This part holds two switches beside the rod of a hydraulic cylinder. Measure forward from its rear seating plane, and outward from the rod's axis.

It sits on four 9.5 mm studs on a 41.4 mm square, between nuts 14.3 mm across flats. The 25.4 mm rod passes through. A steel block on the rod passes 39.7 mm out; it stops at 47.2 mm and, one stroke of 139.7 mm later, at 186.9 mm.

Each switch sits in a bought M24 x 1.5 holder that points at the rod, its mouth 42.5 mm out. Nuts 4 mm thick and 38.1 mm washers clamp it from both sides. Each must be settable to its stop or up to 5 mm before it.

A 100 N knock on the free end must not leave it bent. On the side away from the switches there is 40 mm of room. We need 200 a year.

The switches need a wall parallel to the rod, and the studs need a plate square to it. An L of laser-cut, bent sheet gives both.

The long leg stands 58.5 mm out, so each holder reaches 16 mm through it, with room for nut and washer. Two slots, 25.4 by 50.8 mm, lie one stroke apart, at 40 and 179.7 mm. The holders slide 13.4 mm either way, which reaches 6.2 mm before the rear stop and 20.6 mm before the front one. At the rear end of its travel the washer just clears the bend.

A knock works on a lever of 210 mm. In 4 mm sheet the section through the stud holes then sees 184 MPa, about half the yield of S355. In 3 mm the slots would come to 324 MPa, too near it. A cold-forming grade takes the 3.2 mm inside bend. A 28.6 mm eye clears the rod.

CAD program (build123d, mm):

```python
"""Sensor bracket."""

from build123d import *

INCH = 25.4
STROKE = 5.5 * INCH
SQUARE = 2.5 * INCH
TIE_SQUARE = 41.4
PLATE_W = SQUARE
PLATE_CORNER = 1
PLATE_HOLE = 10.3
BRACKET_T = 4
BRACKET_BACK, BRACKET_OFFSET, BRACKET_L = 31, 58.5, 212.5
BRACKET_BEND_R = 3.2
BRACKET_EYE_D = 28.6  # clears the rod
SLOT_W, SLOT_L = 1 * INCH, 2 * INCH
SLOT_Z = [40 + k * STROKE for k in range(2)]  # one stroke apart: each spans the target's place at one end of it
TIE_POINTS = [(a * TIE_SQUARE / 2, b * TIE_SQUARE / 2) for a, b in ((1, 1), (-1, 1), (-1, -1), (1, -1))]

outside = BRACKET_OFFSET + BRACKET_T
with BuildPart() as bracket:
    with BuildSketch(Plane.XZ):
        with BuildLine():
            FilletPolyline((-BRACKET_BACK, BRACKET_T), (BRACKET_OFFSET, BRACKET_T), (BRACKET_OFFSET, BRACKET_L), radius=BRACKET_BEND_R)
            FilletPolyline((-BRACKET_BACK, 0), (outside, 0), (outside, BRACKET_L), radius=BRACKET_BEND_R + BRACKET_T)
            Line((-BRACKET_BACK, 0), (-BRACKET_BACK, BRACKET_T))
            Line((BRACKET_OFFSET, BRACKET_L), (outside, BRACKET_L))
        make_face()
    extrude(amount=PLATE_W / 2, both=True)
    fillet(bracket.edges().filter_by(Axis.Z).group_by(Axis.X)[0] + bracket.edges().filter_by(Axis.X).group_by(Axis.Z)[-1], PLATE_CORNER)
    with BuildSketch():
        Circle(BRACKET_EYE_D / 2)
        with Locations(*TIE_POINTS):
            Circle(PLATE_HOLE / 2)
    extrude(amount=BRACKET_T, mode=Mode.SUBTRACT)
    with BuildSketch(Plane.YZ.offset(BRACKET_OFFSET)):
        with Locations(*[(0, z) for z in SLOT_Z]):
            SlotOverall(SLOT_L, SLOT_W, rotation=90)
    extrude(amount=BRACKET_T, mode=Mode.SUBTRACT)

result = bracket.part
```
